- Brings together the outputs of two parallel IGBT modules and passes them to one motor bar. Three in each drive, 6,000 a year.
- Current: 427 A continuous, 470 A for 60 s. Neither module may take more than 60% of it.
- Datum: midway between two copper posts, on their end faces. The posts are 14 across and stand at x ±31.5, y 0. M6 screws with washers 12 across pass through into the modules.
- The motor bar, 40 wide, lies on the front of the link. It comes from below at x 0, ends at y -18 and has an M10 bolt at y -35. There is no access behind the link once it is fitted.
- Capacitor cases begin at y 21.
- Air of the electronics bay, not the dusty duct.

Two modules share a current evenly only if their paths are alike. The link is therefore a symmetrical T: from each post to the M10 bolt it is 47 mm, the square root of 31.5² + 35².

It is cut by laser from 5 mm copper, flat, then tumbled and tinned. The arms are 22 mm wide, which leaves 5 mm round the washers, and carry 427 / 2 / 110 = 1.9 A/mm². Flanks at 45° lead from the arms into the stem, so the current doesn't have to turn round a sharp corner.

The stem has the motor bar's width of 40 mm. Beside the bolt's 14 mm hole 130 mm² is left, or 3.3 A/mm² if the link carried everything there; the bar lying on it takes a part. They overlap by 34 mm.

The large hole is for a press nut, because nobody can hold a loose one behind the link. The nut's knurled shank is only 0.15 mm over its hole, and a laser doesn't cut 5 mm copper that truly: this hole is cut undersize and reamed to 14 mm before tinning.

The part in CadQuery (millimetres):

```python
"""Phase link."""

import cadquery as cq


def both(*points):
    """Each point and its mirror image in the first coordinate."""
    return [(side * u, v) for u, v in points for side in (-1, 1)]


BAR_W, BAR_T = 40, 5  # copper bars
CLEAR = {3: 3.4, 4: 4.5, 5: 5.5, 6: 6.6, 8: 9, 10: 11, 12: 13.5}
CLINCH = {3: (4.2, 0.9, 6.3, 1.5), 4: (5.4, 0.9, 7.9, 2), 5: (6.4, 0.9, 8.7, 2), 6: (8.7, 0.9, 11, 4), 8: (10.5, 1.4, 12.7, 5.5), 10: (14, 2.2, 17.5, 7), 12: (17, 3.05, 20.5, 8.5)}  # shank and its length, body and its height
CLINCH_HOLE = {d: sizes[0] for d, sizes in CLINCH.items()}
IGBT_STEP = 28
IGBT_PITCH, IGBT_Z = 63, 665
PHASE_BOLT_Z = 602
PHASE_LAP = 17

arm, half, bolt = IGBT_PITCH / 2 + 11, BAR_W / 2, PHASE_BOLT_Z - IGBT_Z + IGBT_STEP
neck = half - arm - 11
part = (
    cq.Workplane("XY")
    .polyline([(-arm, 11), (arm, 11), (arm, -11), (half, neck), (half, bolt - PHASE_LAP), (-half, bolt - PHASE_LAP), (-half, neck), (-arm, -11)])
    .close()
    .extrude(BAR_T)
    .edges("|Z")
    .fillet(3)
    .faces(">Z")
    .workplane(origin=(0, 0, BAR_T))
    .pushPoints(both((IGBT_PITCH / 2, 0)))
    .hole(CLEAR[6])
    .faces(">Z")
    .workplane(origin=(0, 0, BAR_T))
    .pushPoints([(0, bolt)])
    .hole(CLINCH_HOLE[10])
)

result = part
```
